- Lets a valve's gate rise along its end stop under load without scraping.
- Datum: axis of a hardened 4 mm pin, fixed at both ends in two ribs of the gate. The ribs are 19 mm apart.
- The stop is a ground steel edge, 17 mm wide, square to the gate's travel. It touches with its face 3.5 mm from the datum.
- The gate's disc lies 4.7 mm above the datum.
- Each closing presses the roller on the stop with up to 450 N while the gate rises 2.2 mm.
- High vacuum, no lubricant, 150 °C bake.
- 400 a year.

The stop's distance sets the outside at 7 mm, which clears the disc by 1.2 mm. What remains is the material and the length.

It turns dry on a hardened pin, so I choose phosphor bronze: it won't gall on steel, and it has no zinc to evaporate in a vacuum bake. The bore is 4.05 mm, just free on the pin, with almost 1.5 mm of wall around it.

I make it 18 mm long. That covers the stop's full 17 mm edge, leaves 0.5 mm to each rib, and spreads the load on the pin: 450/(4 x 18) = 6 MPa. A long roller also supports the load close to the ribs, which keeps the pin's bending down. Rising 2.2 mm turns it only about 36°, so a plain bore is enough. It is a simple sleeve, turned from bar and tumbled to take off the burrs.

CAD program (OpenSCAD, mm):

```openscad
// Stop roller.

$fn = 96;

DOWEL_D = 4;
DOWEL_EYE = DOWEL_D + 0.05;
STOP_ROLLER_D = 7;
STOP_ROLLER_L = 18;

eps = 0.01;

module stop_roller(bore, d, length) {
    difference() {
        cylinder(d = d, h = length);
        translate([0, 0, -eps])
            cylinder(d = bore, h = length + 2 * eps);
    }
}

stop_roller(bore = DOWEL_EYE, d = STOP_ROLLER_D, length = STOP_ROLLER_L);
```
